Job: close the front of a 12 x 10 mm gear case, carry the output bearing and offer the standard mounting threads. Positions are from the output axis, seen from outside, with x along the 12 mm.

- A bush with a 4.02 mm seat is pressed in at (0, 0). It takes up to 37 N sideways when the wheel jams.
- Two M1.6 x 0.35 threads at (4.5, 0) and (-4.5, 0). If the case is mounted by them, they hold 0.087 N m.
- Two posts at (3.8, 2.8) and (-3.8, -2.8) have 2.08 mm tips that rise 0.25 mm above the plate's inner face, and M1.4 threads inside, countersunk to 1.8 mm at the mouth to clear the screws' heads. The 90 degree countersunk screws have 2.5 mm heads.
- Gear pins end in this plate: 0.712 mm at (2.985, -2.013) and 0.612 mm at (-2.985, 2.013). Fixed at their far ends, they push with up to 20 N.
- The gears need accurate centres.
- Yearly need: 200,000.

This is a flat stamping in 0.7 mm brass C260, with reamed holes and two tapped ones.

Accurate centres come from the posts. Their 2.08 mm tips enter 2.1 mm holes, so the plate is located to 0.02 mm before the screws are tightened. Each hole opens to 2.5 mm in a 90 degree countersink, which is only 0.2 mm deep and leaves a straight 0.5 mm land for the tip.

The pins slide into 0.75 and 0.65 mm holes, about 0.04 mm free. A press fit here would make the plate hard to lower over two pins, a shaft and two posts at once. At 20 N the thinner pin bears on the brass with 20 / (0.61 x 0.7) = 47 MPa.

The bush is pressed into a 4 mm hole. At 37 N it bears on the plate with 37 / (4 x 0.7) = 13 MPa.

The M1.6 threads get just two turns in this thickness. A twist of 0.087 N m loads each screw with 0.087 / 0.009 = 10 N across, which they hold, but they need a light hand when tightened.

The model, in CadQuery:

```python
"""Front plate."""

from math import cos, radians, sin
import cadquery as cq

body_w, body_h = 12, 10
plate_t, plate_corner = 0.7, 0.8
post_at = [(3.8, 2.8), (-3.8, -2.8)]
pilot_hole = 2.1
mount_at = [(4.5, 0), (-4.5, 0)]
mount_d = 1.6
boss_d = 4
head_d = 2.5
module = 0.15
pinion_z = [12, 11, 13, 18, 10]
wheel_z = [25, 32, 35, 30, 38]
centres = [module * (p + w) / 2 for p, w in zip(pinion_z, wheel_z)]
pin_angle = -34


def polar(r, angle):
    return r * cos(radians(angle)), r * sin(radians(angle))


second_at = polar(centres[2], pin_angle)
fourth_at = polar(centres[3], pin_angle + 180)
pin_bore, thin_pin_bore = 0.75, 0.65  # the fixed gear pins slide into these

result = (
    cq.Workplane("XY")
    .rect(body_w, body_h)
    .extrude(plate_t)
    .edges("|Z")
    .fillet(plate_corner)
    .faces(">Z")
    .workplane(origin=(0, 0, plate_t))
    .hole(boss_d)
    .pushPoints([second_at])
    .hole(pin_bore)
    .pushPoints([fourth_at])
    .hole(thin_pin_bore)
    .pushPoints(mount_at)
    .hole(mount_d)
    .pushPoints(post_at)
    .cskHole(pilot_hole, head_d, 90)
)
```
